We need the piece that closes the top of a gym machine's tower and carries its plastic cap. The tower is a folded shell of 3 mm mild steel, open at the back and powder coated after all its welding.

Datum: the tower's centre plane (x = 0) and the plane of its two weight guides (y = 0, rear positive).
- The shell's inside faces are at x = ±191. Its front is flat at y = -106 between x = ±91, then falls back by 11° on each side. The inside corner radius is 22 mm.
- The rear flanges start at y = 80.
- Two guides of 19 mm, at x = ±83, y = 0, are dropped in from above after coating.
- The cap has four barbed fasteners for 7 mm holes, at x = ±145, y = -50 and 35. They reach 12 mm down.

The cap weighs less than 1 kg. The piece also keeps the shell's open end in shape. Indoor use; 200 a year.

The load is small, so this is a flat 3 mm plate of mild steel, the same as the shell. It is laser cut, welded in flush with the shell's end and coated with it.

The plate spans the full 382 mm between the side walls, so it holds them apart at the right width. Along the front it follows the shell's flat and its two 11° facets with a gap of 0.3 mm, so that it drops in. Its front corners have a radius of 25 mm, which clears the shell's 22 mm bends. It ends at y = 55, ahead of the rear flanges.

The guides must pass after coating, so their holes are 26 mm: 3.5 mm of room all round a 19 mm rod. The guides are held elsewhere, so a close fit here would only hinder assembly. Four 7 mm holes take the cap's fasteners.

CAD program (CadQuery, mm):

```python
"""Tower top."""

from math import radians, tan
import cadquery as cq

TOWER_W = 388
TOWER_T = 3
TOWER_CORNER_R = 25
FRONT_Y, FRONT_FLAT, FACET = -109, 182, 11
INNER_X = TOWER_W / 2 - TOWER_T
CAP_CLIPS = [(x, y) for x in (-145, 145) for y in (-50, 35)]
ROD_D = 19
ROD_X = 83


def tower_front(grow):
    """The corners of the tower's front, left to right, that far outside the shell."""
    x, y = TOWER_W / 2 + grow, FRONT_Y - grow
    corner_y = y + (x - FRONT_FLAT / 2) * tan(radians(FACET))
    return (-x, corner_y), (-FRONT_FLAT / 2, y), (FRONT_FLAT / 2, y), (x, corner_y)


left, a, b, right = tower_front(-TOWER_T - 0.3)
top = (
    cq.Workplane("XY")
    .polyline([(-INNER_X, 55), (-INNER_X, left[1]), a, b, (INNER_X, right[1]), (INNER_X, 55)])
    .close()
    .extrude(-TOWER_T)
    .edges("|Z and (<X or >X)")
    .edges("<Y")
    .fillet(TOWER_CORNER_R)
    .faces(">Z")
    .workplane(origin=(0, 0, 0))
    .pushPoints([(-ROD_X, 0), (ROD_X, 0)])
    .hole(ROD_D + 7)
    .pushPoints(CAP_CLIPS)
    .hole(7)
)

result = top
```
